The magnetic core of a ten-pole servo rotor is built up from 90 identical pieces to a length of 45 mm. Design that piece, with the shaft axis as datum.

1. Shaft seat: 24.06 h7, knurled. The finished core is pressed on and passes 8.92 N m at peak.
2. Magnets: ten, each 14 wide with a flat back, glued 23.5 from the axis and evenly spaced. They must find their places without a jig. Their edges are 1.25 thick.
3. The pieces must line up while they are bonded into one pack.
4. The core closes the magnets' flux, and the passing stator teeth make that flux ripple at up to 3,000 rpm.
5. Volume: 1.8 million pieces a year.

Rippling flux drives eddy currents in solid steel, so the piece is 0.5 mm electrical sheet, M400-50A, coated with bonding varnish. At 1.8 million a year it is stamped from strip.

The outline has ten flats at 23.5, each 14.2 wide, which gives a magnet 0.1 at either side. Between flats stands a ridge 0.6 high and about 1 wide at its foot. It places the magnets, yet stays below their 1.25 edges.

The bore is 24 ± 0.03. On the 24.06 seat that gives 0.01 to 0.09 of grip before the knurl bites. Bore, holes and outline are cut at one station, so that the magnets run true to the shaft.

Two 3 mm holes at a radius of 18 take the pins that line up the pack. They lie behind the middle of two magnets, where the flux parts to either side and the ring carries least. At least 4 mm of steel is left round them.

The part in build123d (millimetres):

```python
"""Rotor lamination."""

from build123d import *

SHEET = 0.5
POLES = 10
MAGNET_SEAT = 23.5
MAGNET_W = 14
CORE_BORE = 24
STACKING_HOLES, STACKING_D = [(-18, 0), (18, 0)], 3  # two pins line the sheets up while they are bonded into a pack


def outline(points):
    """A face through (x, y) points; a third number rounds that corner."""
    with BuildSketch() as sketch:
        with BuildLine():
            Polyline(*[p[:2] for p in points], close=True)
        make_face()
        for x, y, radius in (p for p in points if len(p) == 3):
            fillet(sketch.vertices().sort_by_distance((x, y, 0))[0], radius)
    face = sketch.face()
    return face if face.normal_at().Z > 0 else -face


def rotor_outline():
    """Ten flats for the magnets, with a ridge between each two that locates them."""
    edge = MAGNET_W / 2 + 0.1
    corners = [(MAGNET_SEAT + 0.6, -edge), (MAGNET_SEAT, -edge), (MAGNET_SEAT, edge), (MAGNET_SEAT + 0.6, edge)]
    return [tuple(Vector(x, y).rotate(Axis.Z, 360 / POLES * k))[:2] for k in range(POLES) for x, y in corners]


with BuildPart() as lamination:
    extrude(outline(rotor_outline()), amount=SHEET)
    Hole(CORE_BORE / 2)
    with Locations(*STACKING_HOLES):
        Hole(STACKING_D / 2)

result = lamination.part
```
